This is the frame of a six-legged walking toy, built round a vertical main shaft (x to the rear, heights from the floor): a gearbox with a 6 mm bearing spigot stands on it at 50 mm, and legs and cranks hang below. Six cranks with 6.75 mm bores, open upward from 42.6 to 46.9 mm, turn at (±12.15, 0) and (±8.01, ±11.42); six 4.4 mm hip pivots with shoulders at 46.55 mm stand on a 29 mm radius, every 60 degrees from x, and a bottom plate at 20.1 mm, held from this part between the legs, takes their lower ends. A cover that keeps the cranks on is screwed to this part at 37.4 mm, on a 20.6 mm radius at 152 and 332 degrees (all angles run anticlockwise from x, seen from above). Two screws from below hold the gearbox on a 19.3 mm radius at 28 and 208 degrees, the heads of its own two closing screws stand out below it on the same radius at 88 and 268 degrees, and its 4 mm dowel enters the deck at (-11, -0.07). A standing leg presses its pivot up with 44 N and sideways with 28 N, a link loads each crank with up to 27 N at 39.35 mm, the torso turns inside the rim at 31.1 mm radius while its backpack passes over the rim with its underside at 63 mm, and 100,000 are needed a year.

The part has to place many pivots accurately against each other, so I make it as one ABS moulding, parted at its rim.

The deck is 1.5 mm thick, and 3 mm out to 22.6 mm radius, where it carries the cranks. Their stubs are moulded on: 6.6 mm across for 0.15 mm of play, and cored 2.8 mm against sinks. A link's 27 N acts 7.65 mm below the root, which gives 207 N mm and about 8 MPa.

Bosses of 8.4 mm deepen the deck round the 4.6 mm hip bores. Between the legs, six pockets reach down to 36 mm. From each a 6.4 mm pillar with two gussets goes on to the bottom plate, which leaves the legs' own sectors free. The pillars are hollow and take a tapping screw at the foot.

The rim rises to 62 mm round the torso and clears it by about 2.5 mm all round. The tightest place is under the backpack, which passes 1 mm above the rim, so the rim can't be made higher.

The part in FreeCAD (millimetres):

```python
"""Base bowl."""

import math
import FreeCAD as App
import Part
from FreeCAD import Vector

THIN_WALL = 1.3
DRAFT = 1.0
FINE_DRAFT = 0.6
PLAY = 0.2
LEAD_IN = 0.3
PILOT_D, PILOT_L, CLEAR_D, WELL_D, BOSS_D = 1.85, 7.5, 2.6, 4.8, 5.0
LEGS = 6
RIM_R, RIM_Z, BAND_Z, BOWL_R, BOWL_Z, DECK_Z, DECK_TOP = 36.1, 62, 51, 30.5, 36, 48.5, 50
PILLAR_R, PILLAR_D, PILLAR_FOOT, GUSSET_W, GUSSET_H, ARCH_R = 26.5, 6.4, 20.1, 2.6, 12, 2
HIP_R = 29
PIVOT_D = 4.4
HIP_BOSS_D = 8.4
HIP_BOSS_Z = 46.6
LEG_MODULE = 0.6
UPPER_TEETH = 23
LOWER_TEETH = 20
MESH_PLAY = 0.15
PAD_R, PAD_Z, STUB_D, STUB_L, MOUNTING_SEAT = 22.6, 47, 6.6, 4.2, 48.9  # the deck is thicker where it carries the cranks' stubs
COVER_TOP = 37.4
COVER_SCREW_R = 20.6
COVER_SCREW_ANGLES = (152, 332)
CENTRES = 10.1
MOTOR_R, MOTOR_ANGLE, IDLER_R = 17.5, 163, 11
CASE_SCREW_R, CLOSING_SCREWS, MOUNTING_SCREWS = 19.3, (103, 283), (43, 223)
GEARBOX_TURN = -15  # the middle of the waist's swing, from the rear leg
SUN_TURN, PIN_ANGLES = 36, (189, -32, 212, -9, 152, 26)  # the leg drive, as one tripod hands over to the other; each crank takes the tooth nearest its angle


def sin(degrees):
    return math.sin(math.radians(degrees))


def cos(degrees):
    return math.cos(math.radians(degrees))


def tan(degrees):
    return math.tan(math.radians(degrees))


def polar(r, angle):
    return r * cos(angle), r * sin(angle)


def bearing(a, b):
    """The direction from a to b, in degrees."""
    return math.degrees(math.atan2(b[1] - a[1], b[0] - a[0]))


def meeting(a, ra, b, rb, side=1):
    """The point ra from a and rb from b, on the left (1) or right (-1) of the line from a to b."""
    d = math.dist(a, b)
    x, y = polar(ra, bearing(a, b) + side * math.degrees(math.acos((ra * ra + d * d - rb * rb) / (2 * ra * d))))
    return a[0] + x, a[1] + y


def pin(at, way, d, length, draft=FINE_DRAFT):
    """A round post or core pin: d across at its root, thinner toward its tip (thicker if draft is negative)."""
    return Part.makeCone(d / 2, d / 2 - length * tan(draft), length, Vector(*at), way)


def pilot(at, way, length=PILOT_L):
    """The hole in which a tapping screw cuts its thread."""
    return pin(at, way, PILOT_D, length)


def hull(z, *circles):
    """The band round these circles (x, y, r) at height z; they are given anticlockwise."""
    after = circles[1:] + circles[:1]
    normals = [bearing(a, b) - math.degrees(math.acos((a[2] - b[2]) / math.dist(a[:2], b[:2]))) for a, b in zip(circles, after)]

    def on(c, angle):
        x, y = polar(c[2], angle)
        return Vector(c[0] + x, c[1] + y, z)

    edges = []
    for k, (a, b) in enumerate(zip(circles, after)):
        turn = (normals[k] - normals[k - 1]) % 360
        edges.append(Part.Arc(on(a, normals[k - 1]), on(a, normals[k - 1] + turn / 2), on(a, normals[k])).toShape())
        edges.append(Part.LineSegment(on(a, normals[k]), on(b, normals[k])).toShape())
    return Part.Wire(edges)


def turned(*points):
    """The solid that an outline of (radius, z) sweeps about z."""
    outline = [Vector(r, 0, z) for r, z in points]
    return Part.Face(Part.makePolygon(outline + outline[:1])).revolve(Vector(0, 0, 0), Vector(0, 0, 1), 360)


MOTOR_AT = polar(MOTOR_R, MOTOR_ANGLE)
MAIN_AT = (0, 0)
FIRST_AT = meeting(MAIN_AT, IDLER_R, MOTOR_AT, CENTRES)
END_CRANK_X = LEG_MODULE * LOWER_TEETH + MESH_PLAY
SIDE_CRANK_X, SIDE_CRANK_Y = meeting(MAIN_AT, LEG_MODULE * UPPER_TEETH + MESH_PLAY, (END_CRANK_X, 0), END_CRANK_X)
LEG_CRANKS = [(END_CRANK_X, 0), (SIDE_CRANK_X, SIDE_CRANK_Y), (-SIDE_CRANK_X, SIDE_CRANK_Y), (-END_CRANK_X, 0), (-SIDE_CRANK_X, -SIDE_CRANK_Y), (SIDE_CRANK_X, -SIDE_CRANK_Y)]
END_LEGS, LEFT_LEGS, RIGHT_LEGS = (0, 3), (4, 5), {1: 0, 2: 3}  # a right leg, and the end leg whose crank turns its own
COVER_SCREWS = [polar(COVER_SCREW_R, angle) for angle in COVER_SCREW_ANGLES]


def meshed(a, a_teeth, a_turn, b, b_teeth):
    """The turn of gear b that puts its gap on the tooth of gear a."""
    line = bearing(a, b)
    return line + 180 + ((line - a_turn) * a_teeth - 180) / b_teeth


def crank_turn(k):
    teeth = UPPER_TEETH if k in LEFT_LEGS else LOWER_TEETH
    driver, turn = (LEG_CRANKS[RIGHT_LEGS[k]], crank_turn(RIGHT_LEGS[k])) if k in RIGHT_LEGS else (MAIN_AT, SUN_TURN)
    turn = meshed(driver, teeth, turn, LEG_CRANKS[k], teeth)
    return turn + round((PIN_ANGLES[k] - turn) * teeth / 360) * 360 / teeth


ORIGIN = Vector(0, 0, 0)
UP = Vector(0, 0, 1)
DOWN = Vector(0, 0, -1)


def round_base(r, first=0):
    return [polar(r, first + 360 / LEGS * k) for k in range(LEGS)]


def bowl_form(less):
    """The rim with its deck and the six pockets that hang between the legs; with less, the room inside."""
    outline = [(BOWL_R, BOWL_Z), (RIM_R - 0.9, BAND_Z), *([] if less else [(RIM_R - 0.8, BAND_Z + 4), (RIM_R - 0.15, BAND_Z + 4.6)]), (RIM_R, RIM_Z + less)]
    form = Part.makeCylinder(RIM_R + 15, 20, Vector(0, 0, DECK_Z + less))
    top_r = 4.5 - less
    foot_r = top_r - (DECK_Z - BOWL_Z) * tan(DRAFT)
    pocket = Part.makeLoft([hull(z + less, (PILLAR_R, 0, r), (39, -7.3, r), (39, 7.3, r)) for z, r in ((DECK_Z, top_r), (BOWL_Z, foot_r))], True, True)
    form = form.fuse([pocket.rotated(ORIGIN, UP, 360 / LEGS * (k + 0.5)) for k in range(LEGS)]).removeSplitter()
    if not less:  # the gaps for the legs are arched
        form = form.makeFillet(ARCH_R, [e for e in form.Edges if e.Length < 50 and all(abs(v.Z - DECK_Z) < 0.001 for v in e.Vertexes)])
    return form.common(turned((0, BOWL_Z), *[(r - 1.05 * less, z) for r, z in outline], (0, RIM_Z + less)))


def timing_marks():
    return [(0, side * (SIDE_CRANK_Y + 4)) for side in (-1, 1)] + [(LEG_CRANKS[k][0] + x, y) for k in END_LEGS for x, y in [polar(-8, crank_turn(k))]]


def gusset_section(z, t, w):
    x = PILLAR_R + 0.8
    corners = [Vector(x + i * t / 2, j * w / 2, z) for i, j in ((-1, -1), (1, -1), (1, 1), (-1, 1))]
    return Part.makePolygon(corners + corners[:1])


pillars, hips, tip = round_base(PILLAR_R, 30), round_base(HIP_R), PAD_Z - STUB_L
bowl = bowl_form(0)
bowl = bowl.fuse([pin((x, y, BOWL_Z), DOWN, PILLAR_D, BOWL_Z - PILLAR_FOOT) for x, y in pillars]).removeSplitter()

# a gusset to each side of a pillar
gusset = Part.makeLoft([gusset_section(BOWL_Z, THIN_WALL, PILLAR_D + GUSSET_W),
                        gusset_section(BOWL_Z - GUSSET_H, THIN_WALL - 0.3, PILLAR_D - 1)], True, True)
bowl = bowl.fuse([gusset.rotated(ORIGIN, UP, 360 / LEGS * (k + 0.5)) for k in range(LEGS)]).removeSplitter()

pad = pin((0, 0, DECK_Z), DOWN, 2 * PAD_R, DECK_Z - PAD_Z, DRAFT).rotated(ORIGIN, UP, 30)
bowl = bowl.fuse([pad, *(pin((x, y, DECK_Z), DOWN, HIP_BOSS_D, DECK_Z - HIP_BOSS_Z, DRAFT) for x, y in hips)]).removeSplitter()

stub = turned((0, PAD_Z), (STUB_D / 2 + LEAD_IN, PAD_Z), (STUB_D / 2, PAD_Z - LEAD_IN), (STUB_D / 2 - 0.04, tip + LEAD_IN), (STUB_D / 2 - 0.04 - LEAD_IN, tip), (0, tip))
bowl = bowl.fuse([stub.translated(Vector(x, y, 0)) for x, y in LEG_CRANKS]).removeSplitter()

boss = pin((COVER_SCREW_R, 0, COVER_TOP), UP, BOSS_D - 0.3, PAD_Z - COVER_TOP, -FINE_DRAFT)
bowl = bowl.fuse([boss.rotated(ORIGIN, UP, angle) for angle in COVER_SCREW_ANGLES]).removeSplitter()

bowl = bowl.cut(bowl_form(DECK_TOP - DECK_Z))
bowl = bowl.cut([pin((x, y, BOWL_Z + 2), DOWN, 3.4, BOWL_Z + 2 - PILLAR_FOOT - PILOT_L) for x, y in pillars])
bowl = bowl.cut([*(pilot((x, y, PILLAR_FOOT), UP, 8) for x, y in pillars), *(pilot((x, y, COVER_TOP), UP) for x, y in COVER_SCREWS)])
bowl = bowl.cut([*(pin((x, y, tip), UP, 2.8, STUB_L - 0.5) for x, y in LEG_CRANKS), *(pin((x, y, PAD_Z), UP, 1.6, 0.4, 20) for x, y in timing_marks())])
bowl = bowl.cut(pin((*polar(IDLER_R, bearing(MAIN_AT, FIRST_AT) + GEARBOX_TURN), DECK_TOP), DOWN, 4.3, DECK_TOP - DECK_Z + 0.1))  # for the gearbox's dowel
bowl = bowl.cut([pin((*polar(CASE_SCREW_R, angle + GEARBOX_TURN), MOUNTING_SEAT), DOWN, WELL_D, MOUNTING_SEAT - PAD_Z, -DRAFT) for angle in MOUNTING_SCREWS])

holes = [(0, 0, 3.1)]  # for the gearbox's bearing spigot
holes += [(x, y, (PIVOT_D + PLAY) / 2) for x, y in hips]
for angles, d in ((MOUNTING_SCREWS, CLEAR_D), (CLOSING_SCREWS, WELL_D)):
    holes += [(*polar(CASE_SCREW_R, angle + GEARBOX_TURN), d / 2) for angle in angles]
bowl = bowl.cut([Part.makeCylinder(r, DECK_TOP - HIP_BOSS_Z, Vector(x, y, HIP_BOSS_Z)) for x, y, r in holes])

result = bowl.removeSplitter()
Part.show(result)
```
